- Front left upright of a wheeled sink cabinet. It joins the rails, carries a door and holds a side panel's front edge.
- Datum: outer front bottom corner; x right, y back, z up. The top sheet rests at z 495, a castor plate lies under z 0.
- Front rails butt at x 25.4, side rails at y 25.4, all centred at z 12.7 and 482.3. Their ends are 25.4 square with a central M5 thread; socket heads are 8.5 mm wide.
- Side panel: 6 mm thick, mid-plane x 12.7, front edge at y 20.9.
- Two hinges on the side facing the door: 3.5 mm screws at y 12.7, z 96, 122, 148, 330, 356, 382.
- Brace plate in front: 4.8 mm screws at x 12.7, z 43 and 68.
- Load: 900 N downwards.
- Wet, wiped with disinfectant. 500 a year.

Rails arrive from two sides at the same height, so their screws must cross inside the post. I use an extruded 6063-T6 profile, 25.4 mm square with 2 mm walls, sawn to 495 mm, drilled in a jig and anodised against the wet.

The side rails' screws enter through 9 mm holes in the front and seat under the floor of the panel groove. The front rails' screws enter from the outer side and seat on the far wall. The front rails' screws must go in first.

The groove, 6.6 wide and 6 deep, takes the 6 mm panel with room to slide. Hinge pilots are 2.8 mm and plate pilots 3.8 mm, all 20 deep, so the screws bite in the wall and again in the central boss.

Strength is no issue: 900 N on the roughly 150 mm² left at the end holes is 6 MPa.

The part in FreeCAD (millimetres):

```python
"""Left post. The origin is on the bar's axis at its lower end, so the brief's datum corner lies at x -12.7, y -12.7."""

import FreeCAD as App
import Part
from FreeCAD import Vector

BAR, BAR_R, WALL = 25.4, 1, 2
GROOVE, GROOVE_DEPTH = 6.6, 6  # panel groove
PORT, SLIT = 4.2, 2.1  # screw port for M5
ACCESS, CLEAR = 9, 5.5
HALF = BAR / 2
SEAT = HALF - GROOVE_DEPTH - WALL
PILOT_35 = 2.8
PILOT_48 = 3.8
PILOT_DEPTH = 20  # tapping screws bite in the wall and in the port's boss
HEIGHT = 495
CASTOR_H, HEAVY_T = 70, 4  # the castor's height and the thickness of its plate
BASE = CASTOR_H + HEAVY_T
PLATE_HOLES = (43, 68)
HINGE_PITCH = 26
HINGE_Z = (BASE + 122, BASE + 356)
HINGE_SCREWS = [z + k * HINGE_PITCH for z in HINGE_Z for k in (-1, 0, 1)]
ENDS = (HALF, HEIGHT - HALF)


def rounded_bar(side, radius, length):
    """A square bar on the Z axis with its long edges rounded."""
    bar = Part.makeBox(side, side, length, Vector(-side / 2, -side / 2, 0))
    long_edges = [e for e in bar.Edges if e.BoundBox.ZLength > length / 2]
    return bar.makeFillet(radius, long_edges)


def profile(length):
    cavity = rounded_bar(BAR - 2 * WALL, 0.5, length)
    groove_walls = Part.makeBox(
        GROOVE + 2 * WALL, HALF - SEAT, length, Vector(-GROOVE / 2 - WALL, SEAT, 0)
    )
    r = PORT / 2 + WALL
    sides = Part.makePolygon(
        [Vector(r, 0, 0), Vector(r, SEAT, 0), Vector(-r, SEAT, 0), Vector(-r, 0, 0)]
    )
    arc = Part.Arc(Vector(-r, 0, 0), Vector(0, -r, 0), Vector(r, 0, 0)).toShape()
    boss = Part.Face(Part.Wire(sides.Edges + [arc])).extrude(Vector(0, 0, length))
    groove = Part.makeBox(
        GROOVE, 2 * GROOVE_DEPTH, length, Vector(-GROOVE / 2, HALF - GROOVE_DEPTH, 0)
    )
    port = Part.makeCylinder(PORT / 2, length)
    slit = Part.makeBox(SLIT, HALF, length, Vector(-SLIT / 2, 0, 0))
    return (
        rounded_bar(BAR, BAR_R, length)
        .cut(cavity)
        .fuse(groove_walls)
        .fuse(boss)
        .removeSplitter()
        .cut(groove)
        .cut(port)
        .cut(slit)
        .removeSplitter()
    )


def bores(face, heights, d, depth):
    """Cylinders from a face of the bar into it."""
    origin, direction = face
    return Part.makeCompound(
        [Part.makeCylinder(d / 2, depth, origin + Vector(0, 0, z), direction) for z in heights]
    )


# Each face: a point at the lower end and the direction into the bar
plain = (Vector(0, -HALF, 0), Vector(0, 1, 0))
outer = (Vector(-HALF, 0, 0), Vector(1, 0, 0))
inner = (Vector(HALF, 0, 0), Vector(-1, 0, 0))

# A screw's head bears on the far wall, or under the groove's floor.
result = (
    profile(HEIGHT)
    .cut(bores(plain, ENDS, ACCESS, HALF + SEAT))
    .cut(bores(plain, ENDS, CLEAR, BAR))
    .cut(bores(outer, ENDS, ACCESS, BAR - WALL))
    .cut(bores(outer, ENDS, CLEAR, BAR))
    .cut(bores(inner, [z - BASE for z in HINGE_SCREWS], PILOT_35, PILOT_DEPTH))
    .cut(bores(plain, PLATE_HOLES, PILOT_48, PILOT_DEPTH))
    .removeSplitter()
)
Part.show(result)
```
